- Job: output of a robot joint. It carries the next link and must let go of it with a spanner from the side.
- Datum: the seam face, z into the joint.
- Gear ring: 86 mm across, its face at z = 6, with sixteen M4 threads on a 77 mm circle.
- Next link: 90 mm bore, 3 mm deep. Ten M4 screws, A2-80, with 9 mm washers stand in it on a 101 mm circle, in 30° steps without 0° and 180°; washer and head are 3.6 mm high. A 3 mm guide pin stands at 0°.
- Joint housing: 113 mm across, starting at z = 6.6.
- Slide ring: closes the gap over the screws from z = 2 to 6.8. Its bore is 113.2 mm, and the rim must centre it.
- Shaft seal: runs on a 90 mm diameter, from z = 6.6 to 11.6.
- A wire tube, 18 mm across at its seat, is held in the centre.
- Grease arrives at radius 47.5 mm, at 180°, and must reach the gear's middle.
- Load: 150 Nm peak; 228 Nm in the worst emergency stop.
- 1,500 a year.

Screws that can only be reached from the side call for keyholes: the flange goes over the standing screws, twists, and is clamped. The housing leaves 6.6 mm and the heads need 3.6, so the rim is 2.5 mm thick with 0.5 mm to spare. A rim that thin, loaded at every change, is why I choose 7075-T6, turned and then milled.

The twist is 11°. That moves a washer 9.7 mm and puts it 0.4 mm clear of its 9.5 mm entry hole. A groove for the guide pin sets the start and end of the twist.

Ten screws at 3 kN hold 10 x 0.15 x 3 kN x 50.5 mm = 227 Nm. That is 1.5 times the peak, but only level with the worst stop, and the guide pin blocks slip one way only. A slip the other way runs back toward the entry holes, so 3 kN is too little. I therefore have them tightened to 3.7 kN, 70% of yield for M4 in A2-80, on seam faces wiped dry: 10 x 0.15 x 3.7 kN x 50.5 mm = 280 Nm, 1.2 times the worst stop. That takes an open-ended torque spanner set to 0.2 x 4 mm x 3.7 kN = 3 Nm, at every change of the link.

A boss 90 mm across carries the seal, and its 86 mm recess centres the gear ring. The sixteen gear screws sink into counterbores from the seam side. A sloping 2.5 mm duct leads the grease inward.

The model, in FreeCAD:

```python
"""Large output flange."""

from math import cos, radians, sin

import FreeCAD as App
import Part
from FreeCAD import Vector


class Large:
    """Base, shoulder and elbow."""

    port_r = 57.7
    rim_t, nose_r = 2.5, 56.5  # the seam: flange rim
    screw, washer_d = 4, 9
    seam_r, seam_places, twist, pilot_r, pilot_h = 50.5, 12, 11, 45, 2.5  # keyhole coupling
    boss_z = 12
    gear_z0, spline_r = 6, 43  # size 25 gear unit
    flange_screws, flange_screw_r = 16, 38.5
    tube_bearing = ("6703", 17, 23, 4)


CLEARANCE = {2: 2.2, 2.5: 2.7, 3: 3.4, 4: 4.5, 6: 6.6, 8: 9}
LEAD_IN = 0.3
PILOT_PLAY = 0.06  # a side, off the spigot, in the couplings between modules
GREASE_D, GREASE_SLOPE = 2.5, 18
GUIDE_D = 3
ORIGIN, UP = Vector(0, 0, 0), Vector(0, 0, 1)


def polar(r, angle):
    return Vector(r * cos(radians(angle)), r * sin(radians(angle)), 0)


def circle_of(r, count, start=0):
    return [polar(r, start + 360 * k / count) for k in range(count)]


def seam_angles(s):
    """Even steps, less the places of the guide pin (0) and the grease screw (180)."""
    return [360 * k / s.seam_places for k in range(s.seam_places) if 2 * k % s.seam_places]


def flange_points(s):
    return circle_of(s.flange_screw_r, s.flange_screws, 180 / s.flange_screws)


s = Large
s.tube_r = s.tube_bearing[1] / 2
s.tube_seat_r = s.tube_r + 0.5  # bonded in the output flange
s.duct_length = 9 + s.gear_z0 / sin(radians(GREASE_SLOPE))


def broken(points):
    """A turned outline of (r, z); a third number chamfers that corner by so much."""
    out = []
    for before, here, after in zip([points[-1], *points], points, [*points[1:], points[0]]):
        corner = Vector(here[0], 0, here[1])
        if here[2:]:
            out += [corner + (Vector(p[0], 0, p[1]) - corner).normalize() * here[2] for p in (before, after)]
        else:
            out.append(corner)
    return out


def turned(outline):
    points = broken(outline)
    half = Part.Face(Part.makePolygon(points + points[:1]))
    return half.revolve(ORIGIN, UP, 360)


def rim_outline(s):
    """Pilot and rim of a keyhole flange, with the step that centres the ring over its screws."""
    return [
        (s.pilot_r - PILOT_PLAY, -s.pilot_h, 0.5),
        (s.pilot_r - PILOT_PLAY, 0),
        (s.port_r, 0),
        (s.port_r, s.rim_t - 0.6),
        (s.nose_r, s.rim_t - 0.6),
        (s.nose_r, s.rim_t),
        (s.pilot_r, s.rim_t),
    ]


def slot_arc(r, start, end, width, height):
    """A round-ended slot along an arc about the z axis."""
    side, middle = width / 2, (start + end) / 2
    inner, outer = r - side, r + side
    arcs = [
        Part.Arc(polar(outer, start), polar(outer, middle), polar(outer, end)),
        Part.Arc(polar(outer, end), polar(r, end) + polar(side, end + 90), polar(inner, end)),
        Part.Arc(polar(inner, end), polar(inner, middle), polar(inner, start)),
        Part.Arc(polar(inner, start), polar(r, start) + polar(side, start - 90), polar(outer, start)),
    ]
    return Part.Face(Part.Wire([arc.toShape() for arc in arcs])).extrude(UP * height)


def keyholes(s):
    tracks = []
    for angle in seam_angles(s):
        tracks.append(slot_arc(s.seam_r, angle, angle + s.twist, CLEARANCE[s.screw], s.rim_t))
        head = Part.makeCylinder(s.washer_d / 2 + 0.25, s.rim_t, Vector(0, s.seam_r, 0))
        tracks.append(head.rotated(ORIGIN, UP, angle + s.twist - 90))
    tracks.append(slot_arc(s.seam_r, 0, s.twist, GUIDE_D + 0.2, s.rim_t))  # guide groove
    return tracks


def output_flange_outline(s):
    collar_z, bore = 1 - s.pilot_h, s.tube_seat_r
    return [
        (s.tube_seat_r + 1, -s.pilot_h),
        *rim_outline(s),
        (s.pilot_r, s.boss_z, 0.5),
        (s.spline_r, s.boss_z, LEAD_IN),
        (s.spline_r, s.gear_z0),
        (bore, s.gear_z0),
        (bore, collar_z, 0.2),
        (s.tube_seat_r + 1, collar_z),
    ]


piece = turned(output_flange_outline(s))
piece = piece.cut(keyholes(s))

screw_holes = []
for p in flange_points(s):
    base = p - UP * s.pilot_h
    screw_holes.append(Part.makeCylinder(s.screw, s.screw + 0.2, base))
    screw_holes.append(Part.makeCylinder(CLEARANCE[s.screw] / 2, s.pilot_h + s.gear_z0, base))
piece = piece.cut(screw_holes)

# through the output flange to the wave generator
duct_dir = Vector(cos(radians(GREASE_SLOPE)), 0, sin(radians(GREASE_SLOPE)))
grease_duct = Part.makeCylinder(GREASE_D / 2, s.duct_length, Vector(-s.pilot_r, 0, 0) - duct_dir * 4, duct_dir)
piece = piece.cut(grease_duct)

result = piece
Part.show(result)
```
